This nut hangs a 17.5 t crane hook on its swivel bearing. The hook's shank has a round thread, Rd 50 × 6. The roller thrust bearing is 50 × 95 × 27 mm and sits 6 mm deep in a crosshead, so 21 mm stands open to the rain. The nut rests on top of it and turns with the hook.

Room is tight. The crosshead tilts up to 45° either way about a horizontal axis 56 mm below the nut's resting face, and the rope sheaves' rims come within 131 mm of that axis. Working load with the hoist factor is 189 kN. The nut must never unscrew, and a 10 × 100 mm spring pin through nut and shank is available. Forty a year, outdoors.

The sheaves decide the outline. A nut 106 mm across and 60 mm high has its top corner √(116² + 53²) = 127.5 mm from the tilt axis, so it swings past the rims with 3.5 mm to spare. A taller nut would soon touch.

Sixty millimetres holds ten turns of thread. If half that length is metal at a diameter of 47 mm, 189 kN shears it at 43 MPa, easy for quenched and tempered 42CrMo4.

Below the resting face a skirt reaches down 20 mm and roofs the open bearing. Its bore is 97 mm, 1 mm clear of the bearing all round, and it ends 1 mm above the crosshead. Skirt, face and thread are turned in one chucking, so the load sits square on the rollers.

The pin's 10 mm hole crosses the nut 45 mm above the face. The lowest turns carry most of the load, so the hole weakens the shank where little pull is left.

The model, in build123d:

```python
"""Hook nut."""

from build123d import *

LEAD_IN = 1  # chamfer on turned edges
THRUST_BEARING = (50, 95, 27)
THRUST_RECESS = 6
HOOK_THREAD = 50
HOOK_NUT_D = 106
HOOK_NUT_H = 60
HOOK_PIN_D = 10
HOOK_PIN_Z = 45
HOOK_SKIRT = THRUST_BEARING[2] - THRUST_RECESS - 1  # the nut's skirt roofs the bearing
HOOK_NUT_STEPS, HOOK_NUT_BORES = [(HOOK_NUT_D, -HOOK_SKIRT, HOOK_NUT_H)], [(THRUST_BEARING[1] + 2, -HOOK_SKIRT, 0), (HOOK_THREAD, 0, HOOK_NUT_H)]


def contour(steps, inside=False):
    """(radius, z) along a row of steps, each outer edge broken by the lead-in."""
    way, points = (-1 if inside else 1), []
    for k, (d, z0, z1) in enumerate(steps):
        r = d / 2
        proud = [not 0 <= j < len(steps) or way * (d - steps[j][0]) > 4 * LEAD_IN for j in (k - 1, k + 1)]
        points += [(r - way * LEAD_IN, z0), (r, z0 + LEAD_IN)] if proud[0] else [(r, z0)]
        points += [(r, z1 - LEAD_IN), (r - way * LEAD_IN, z1)] if proud[1] else [(r, z1)]
    return points


def half_section(steps, bores=()):
    """The sketch that a turned piece is revolved from."""
    z0, z1 = steps[0][1], steps[-1][2]
    inner = contour(bores, True) if bores else [(0, z0)]
    if bores and bores[-1][2] < z1:  # a blind bore
        inner = inner[:-2] + [(bores[-1][0] / 2, bores[-1][2]), (0, bores[-1][2])]
    if inner[-1][1] < z1:
        inner.append((0, z1))
    with BuildSketch(Plane.XZ, mode=Mode.PRIVATE) as section:
        Polygon(*contour(steps), *reversed(inner), align=None)
    return section.sketch


with BuildPart() as nut:
    revolve(half_section(HOOK_NUT_STEPS, HOOK_NUT_BORES), Axis.Z)  # Rd 50 x 6
    with Locations((0, 0, HOOK_PIN_Z)):
        Cylinder(HOOK_PIN_D / 2, 2 * HOOK_NUT_D, rotation=(0, 90, 0), mode=Mode.SUBTRACT)

result = nut.part
```
